Something has to keep a small chain sprocket on its motor shaft in a snow rover's drive. The shaft is 16 mm and ends 0.5 mm below the sprocket's face, so that the sprocket gets clamped and not the shaft. The sprocket's bore opens to 17 mm at that face, with a 5 mm keyway that reaches 10.3 mm from the axis. The face is whole out to 39 mm, where the tooth gaps begin.

An M5 x 16 cap screw, head 8.5 mm, goes into the shaft's end, where the thread is 12.5 mm deep. Tightened, it pulls with 4,000 N. Chain plates pass the face at 18.3 mm from the axis. The part turns with the shaft in a cold, damp bay. We need four a year.

A standard M5 washer would drop into the 17 mm bore, so this is a wide, thick one: 24 mm across, with a 5.5 mm hole. It rests on a ring 3.5 mm wide, or 1.7 at the keyway, and stays 6.3 mm clear of the chain.

Thickness comes from bending over the bore. The moment across a diameter is 4,000 / π x (10.25 - 3.5) = 8,600 N·mm. At 4.76 mm the section takes that at 123 MPa, below the yield of 304 stainless, about 210. In 3 mm plate it would be 310 MPa, and the washer would dish.

The screw still reaches 10.7 mm into the shaft, short of the thread's end. The washer is laser-cut from plate and tumbled. Stainless needs no coating that the screw head could scrape off.

The part in FreeCAD (millimetres):

```python
"""Sprocket washer."""

import FreeCAD as App
import Part
from FreeCAD import Vector

DRIVE_T = 4.76
SPROCKET_WASHER = (5.5, 24, DRIVE_T)


def rod(d, z0, z1):
    return Part.makeCylinder(d / 2, z1 - z0, Vector(0, 0, z0))


def ring(inside, outside, t):
    return rod(outside, 0, t).cut(rod(inside, 0, t))


result = ring(*SPROCKET_WASHER)
Part.show(result)
```
